This shaft takes 25 N m and 300 N from a hand brace's ratchet to its chuck jaws. From its shoulder, which rests on a 0.91 mm washer, it runs back through a 20 mm bore to -23.0 mm and a 10 mm bore to -29.4 mm, where an M6 × 12 countersunk screw retains it; two pawls 7.9 mm thick, centred at -18.4 mm and 90 degrees apart, must both drop in at once, at least every 40 degrees. Forward, a clamping shell with 25 mm of thread travels from 3 to 18 mm above the shoulder, pressing down two jaws 9.75 mm wide whose ball heels, 3.9 mm in radius, meet on the axis at 4.5 mm and must be forced together. A square bit tang stands between the jaws, its free corners up to about 13.5 mm apart at the front; 10,000 a year, greased, in sawdust.

Pawls 90 degrees apart need a tooth count that divides by four, and 40 degrees rules out eight. I cut twelve, 1.6 mm deep, straight into the shaft at 19.8 mm diameter, which saves a separate wheel. Sixteen would leave lands only 0.2 mm wide between the gaps. The steel is 42CrMo4, turned and milled, with the teeth induction hardened and the whole zinc plated.

Journals of 19.88 and 9.88 mm lie each side of the teeth, with 0.12 mm of play for grease and hardening distortion.

The front carries M25 × 2, 43 mm long, so at least 23.5 mm of the shell's 25 mm of thread stays engaged over its travel; at 18 mm the rest stands over the nose's chamfer. A 10 mm slot drives the jaws. In its floor a round-bottomed 45 degree V turns the shell's push into a force that closes the heels. The tang's corners are wider than the slot, so the nose has a 14 mm bore, 20 mm deep. The prongs keep about 4.3 mm between that bore and the thread's root.

CAD program (CadQuery, mm):

```python
"""Spindle."""

import cadquery as cq
from math import cos, radians, sin, tan

DRILL_POINT = 118
BOSS_TOP = 17.5
BLOCK_H = 22
BODY_BOTTOM = -BLOCK_H / 2
SPINDLE_BORE, STEM_BORE, CHAMBER_FLOOR = 20, 10, -4.6
END_SCREW_D = 6
END_SCREW_HEAD_D = 13.44
END_PLAY = 0.3
PAWL_GAP_AT = 45  # the tooth gap that each pawl stands in
WASHER_T = 0.91
SHOULDER_Z = BOSS_TOP + WASHER_T
THREAD_D = 25
THREAD_CHAMFER = 1.5
THREAD_L = 43  # to the spindle's nose
JOURNAL_PLAY = 0.12  # room for grease, and for what hardening the teeth between the journals moves them
JOURNAL_D, STEM_D, STEM_SINK_D = SPINDLE_BORE - JOURNAL_PLAY, STEM_BORE - JOURNAL_PLAY, 8.6
TEETH, TEETH_D, ROOT_D, GAP_ANGLE, GAP_R = 12, 19.8, 16.6, 70, 1.6  # the ratchet's teeth are cut in the spindle
TEETH_END, TEETH_L = CHAMBER_FLOOR + END_PLAY - SHOULDER_Z, 8.8
JOURNAL_END = TEETH_END + TEETH_L + 0.5
SPINDLE_END = BODY_BOTTOM + (END_SCREW_HEAD_D - STEM_SINK_D) / 2 - SHOULDER_Z
SPINDLE_PILOT_D, SPINDLE_TAP_DEPTH, SPINDLE_DRILL_DEPTH = 5, 11.5, 14.5
HEEL_Z = 4.5  # the heels' centre when they touch
JAW_SLOT_W, JAW_SLOT_FLOOR = 10, HEEL_Z + 2.5
TANG_BORE_D, TANG_BORE_DEPTH = 14, 20  # in the nose: clears the two corners of a BS 2054 tang that stand across the slot
SEAT_D, SEAT_ANGLE = 7.938, 45  # a round-bottomed V in the slot's floor, which wedges the heels together
HEEL_R = 3.9


def polar(r, angle, about=(0, 0)):
    return about[0] + r * cos(radians(angle)), about[1] + r * sin(radians(angle))


def point_length(d):
    return d / 2 / tan(radians(DRILL_POINT / 2))


def drilled(d, depth):
    """A blind hole along -z that ends in the drill's point."""
    return (
        cq.Workplane("XZ")
        .polyline([(0, 0), (0, -depth - point_length(d)), (d / 2, -depth), (d / 2, 0)])
        .close()
        .revolve(360, (0, 0, 0), (0, 1, 0))
    )


SEAT_Z = HEEL_Z + SEAT_D / 2 - HEEL_R
GAP_CENTRE = ROOT_D / 2 + GAP_R


def tooth_gap(length=4):
    """The round-bottomed V between two teeth, at angle 0."""
    half = GAP_ANGLE / 2
    apex = (GAP_CENTRE - GAP_R / sin(radians(half)), 0)
    centre = (GAP_CENTRE, 0)
    return (
        cq.Workplane("XY", origin=(0, 0, TEETH_END))
        .moveTo(*polar(length, half, apex))
        .lineTo(*polar(GAP_R, 90 + half, centre))
        .threePointArc((ROOT_D / 2, 0), polar(GAP_R, -90 - half, centre))
        .lineTo(*polar(length, -half, apex))
        .close()
        .extrude(TEETH_L)
    )


def heel_seat():
    """The room that a ball sweeps down one flank of the V and up the other."""
    reach = polar(THREAD_D, 90 - SEAT_ANGLE, (0, SEAT_Z))
    return (
        cq.Workplane("XZ")
        .polyline([(0, SEAT_Z), reach, (-reach[0], reach[1])])
        .close()
        .offset2D(SEAT_D / 2)
        .extrude(SEAT_D / 2, both=True)
        .faces("|Y")
        .edges()
        .fillet(SEAT_D / 2 - 0.01)
    )


spindle = (
    cq.Workplane("XZ")
    .polyline([
        (0, SPINDLE_END + STEM_SINK_D / 2), (STEM_SINK_D / 2, SPINDLE_END), (STEM_D / 2 - 0.3, SPINDLE_END), (STEM_D / 2, SPINDLE_END + 0.3),
        (STEM_D / 2, TEETH_END), (TEETH_D / 2 - 0.3, TEETH_END), (TEETH_D / 2, TEETH_END + 0.3), (TEETH_D / 2, JOURNAL_END),
        (JOURNAL_D / 2, JOURNAL_END + 0.3), (JOURNAL_D / 2, 0), (THREAD_D / 2 - 0.5, 0), (THREAD_D / 2, 0.5),
        (THREAD_D / 2, THREAD_L - THREAD_CHAMFER), (THREAD_D / 2 - THREAD_CHAMFER, THREAD_L), (0, THREAD_L),
    ])
    .close()
    .revolve(360, (0, 0, 0), (0, 1, 0))
)

gap = tooth_gap()
for i in range(TEETH):
    spindle = spindle.cut(gap.rotate((0, 0, 0), (0, 0, 1), PAWL_GAP_AT + i * 360 / TEETH))

jaw_slot = cq.Workplane("XY", origin=(0, 0, JAW_SLOT_FLOOR)).box(
    2 * THREAD_D, JAW_SLOT_W, THREAD_L, centered=(True, True, False)
)
spindle = (
    spindle.cut(jaw_slot)
    .cut(drilled(TANG_BORE_D, TANG_BORE_DEPTH).translate((0, 0, THREAD_L)))
    .cut(heel_seat())
)

for d, depth in ((END_SCREW_D, SPINDLE_TAP_DEPTH), (SPINDLE_PILOT_D, SPINDLE_DRILL_DEPTH)):
    spindle = spindle.cut(drilled(d, depth).rotate((0, 0, 0), (1, 0, 0), 180).translate((0, 0, SPINDLE_END)))

result = spindle
```
